A robot's head slides along the face of a steel beam. At each end of its stroke a block on the beam carries a rubber-like buffer that stops the head; this is that block.

What it meets, measured from the beam's face outward:

- The beam's face is a 6 mm steel wall that can take threads.
- A dog on the head, 28 mm wide, arrives parallel to the face. It spans 2 to 26 mm.
- The head's plate passes over the block at 26 mm. Screw heads on its inner face, 18 mm to each side of the buffer's axis, reach down to 21 mm.
- The buffer is of cellular polyurethane, 20 mm in diameter and 25 mm long, with an M6 stud of 10 mm. It must not rub on the beam.

A hit brings up to 8 J and squeezes the buffer by 17.5 mm, so the mean force is about 460 N; allow three times that at the peak. The blocks are in full view, on a painted beam. Two per robot, 800 a year.

Height decides this block. At rest the buffer needs its axis at least 10 mm off the beam; 13 mm leaves it 3 mm clear, and its whole face lies within the dog's height. The block is 20 mm high, so the head's plate passes 6 mm above it, and the screw heads on the plate 1 mm: the block must not grow any higher.

Squeezed by 17.5 mm, the buffer also swells, by up to about 30 % or to 26 mm across. With its axis at 11 mm, which is enough at rest, it would then rub on the beam, for want of up to 2 mm. That is why the axis of the buffer's thread is at 13 mm, midway between the beam and the head's plate. At its widest the buffer then just fills the 26 mm between them, with nothing to spare. So before the block is made, squeeze one by 17.5 mm and measure it: if it grows wider than 26 mm, the block needs a buffer that swells less.

The peak force of about 1.4 kN acts 13 mm above the face and tries to tip the block: 18 N·m. A 42 × 42 mm base with four M5 screws on a 23 mm square takes this easily. The heads sit in counterbores 6 mm deep, below the top face. That leaves 14 mm of grip, so an M5 × 20 fills the 6 mm wall exactly.

The buffer screws into an M6 thread in the end face, 12 mm deep for its 10 mm stud. It runs between the screws.

The block is milled from 6061-T6 bar, with corners of 3 mm radius, and powder coated to go with the beam. One shape serves both ends, turned round.

CAD program (build123d, mm):

```python
"""X stop. Stands on z = 0; its buffer points along +x."""

from build123d import *

X = Vector(1, 0, 0)
Z = Vector(0, 0, 1)
SIDES = (-1, 1)
PITCH = {3: 0.5, 4: 0.7, 5: 0.8, 6: 1, 8: 1.25, 10: 1.5, 16: 2}
CLEAR = {3: 3.4, 4: 4.5, 5: 5.5, 6: 6.6, 8: 9, 10: 11, 16: 18}
COUNTERBORE = {4: 8, 5: 9.5, 6: 11}
STOP_L, STOP_HOLES = 42, 23
X_STOP_W, X_STOP_H, X_BUFFER_H = 42, 20, 13


def corners(length, width, a=0, b=0):
    return [(a + i * length / 2, b + j * width / 2) for i in SIDES for j in SIDES]


def facing(way, points):
    """Places on a face whose outward normal is way."""
    return [Plane(p, z_dir=way).location for p in points]


def turned(outline):
    """A solid of revolution about z from (radius, z) corners."""
    return Solid.revolve(Face(Wire.make_polygon([(r, 0, z) for r, z in outline])), 360, Axis.Z)


def sink(outline, way, points):
    with Locations(*facing(way, points)):
        add(turned([(0, 0), *outline, (0, outline[-1][1])] if outline[-1][0] else [(0, 0), *outline]), mode=Mode.SUBTRACT)


def tap(d, depth, way, points):
    """A blind thread, drilled three pitches deeper."""
    core, end = d - PITCH[d], depth + 3 * PITCH[d]
    sink([(d / 2, 0), (d / 2, -depth), (core / 2, -depth), (core / 2, -end), (0, -end - 0.3 * core)], way, points)


def counterbore(d, seat, depth, way, points):
    sink([(COUNTERBORE[d] / 2, 0), (COUNTERBORE[d] / 2, -seat), (CLEAR[d] / 2, -seat), (CLEAR[d] / 2, -depth)], way, points)


with BuildPart() as part:
    with BuildSketch():
        RectangleRounded(STOP_L, X_STOP_W, 3)
    extrude(amount=X_STOP_H)
    counterbore(5, 6, X_STOP_H, Z, [(x, y, X_STOP_H) for x, y in corners(STOP_HOLES, STOP_HOLES)])
    tap(6, 12, X, [(STOP_L / 2, 0, X_BUFFER_H)])

result = part.part
```
